- Leads dirt from a robot's bin to the dock that sucks it empty.
- Datum: centre of the port; z from the floor under the robot, y backwards.
- Chassis: floor from z 19 to 21, hole 46 × 23, corners 8.
- Bin: underside at z 23, opening 38 × 15. It is lifted out often.
- Flap under the bin: panel 41.2 × 18.2 × 3, swinging down through the port. Its fixed root is 34 wide, y 3 to 16, 1.8 thick.
- Dock: flat rim at z 2.5, 47 × 24 outside and 42 × 19 inside. The robot slides on to it from the front.
- Room on the chassis floor: x ±31, between ribs that also carry the bin, at z 23. In front the floor begins at y −13.5, behind the roller's opening.
- The robot crosses 18 mm sills, which must not tear the sleeve off. Its belly and its lifted mop pads slide over them at z 10.
- Suction, grit, wet floors.
- 300,000 a year.

The sleeve has to seal at three places and to fold when a sill passes, so it is one piece of moulded EPDM, which stands water and ageing.

A flange of 50 × 32 mm, 2 mm thick, exactly fills the gap between chassis and bin. The bin's floor lies on it, and it keeps the sleeve from being pulled down through the hole. A recess in it, 36 mm wide, takes the flap's root. The neck fits the chassis hole with a slight squeeze.

Two of the seals need more than this. With the chassis's ribs at z 23, the bin stands on them too, nothing presses it on to the flange, and a flange moulded 0.2 mm thin leaves a gap of 0.2 mm. So the chassis's designer is asked to make all three ribs 0.3 mm lower, to end at z 22.7. The bin then stands on the flange alone, 0.1 mm clear of the ribs even if the flange is that thin, and the dock's suction draws it down. With so thin a flange the flap's root just touches the chassis's floor, so the flap's designer is asked to let the root be thinner than 1.8 mm, but not thicker.

And the recess goes right through the flange, as the flap's root leaves only 0.2 mm under it. Behind the port, the squeeze alone, 0.05 mm a side, would hold 36 of the neck's 46 mm, and suction can draw that wall off the hole's edge. So the neck is glued into the hole all round, with cyanoacrylate for rubber over a primer, as EPDM is hard to glue. The glue goes on when the sleeve is almost home, or the hole's edge would smear it down the neck. The price is that a torn sleeve has to be cut out.

The passage is 42 × 19 mm, the same as the dock's, and leaves the flap 0.4 mm all round. Down to z 10 the wall is 2 mm thick, so it holds its shape. Below that it thins to 1 mm and becomes a lip that can fold.

The free lip ends at z 2, which presses it 0.5 mm on to the dock's rim. The price is that it brushes over carpet.

CAD program (CadQuery, mm):

```python
"""Port sleeve. Here y runs from the robot's wheel axle: the port's centre is at y 41.5."""

import cadquery as cq

FLOOR_TOP = 21
BELLY = 10
BIN_Z = (23, 56, 73)
PORT, PORT_R, PORT_FOOT, LIP_BEND = (-23, 23, 30, 53), 8, 2.5, 0.5  # rubber lips are drawn this far into their seats
FLAP_HINGE_Y = 48.5


def prism(x0, x1, y0, y1, a, b, r=0, grow=0):
    """The rectangle, grown all round, from level a up to level b."""
    w, h = x1 - x0 + 2 * grow, y1 - y0 + 2 * grow
    body = (
        cq.Workplane("XY", origin=((x0 + x1) / 2, (y0 + y1) / 2, a))
        .rect(w, h)
        .extrude(b - a)
    )
    return body.edges("|Z").fillet(r + grow) if r else body


x0, x1, y0, _ = PORT
result = (
    prism(*PORT, PORT_FOOT - LIP_BEND, FLOOR_TOP, PORT_R, 0.05)  # the neck, glued into the chassis's hole all round
    .union(prism(x0, x1, y0, 58, FLOOR_TOP, BIN_Z[0], 2, 2))  # the bin stands on this flange alone once the chassis's ribs end at z 22.7
    .cut(prism(*PORT, BELLY, BIN_Z[0], PORT_R, -2))
    .cut(prism(-18, 18, FLAP_HINGE_Y - 4, 58, FLOOR_TOP, BIN_Z[0]))  # room for the flap's root
    .cut(prism(*PORT, PORT_FOOT - LIP_BEND, BELLY, PORT_R, -0.95))  # a lip that seals on the dock's port and folds on a sill
)
```
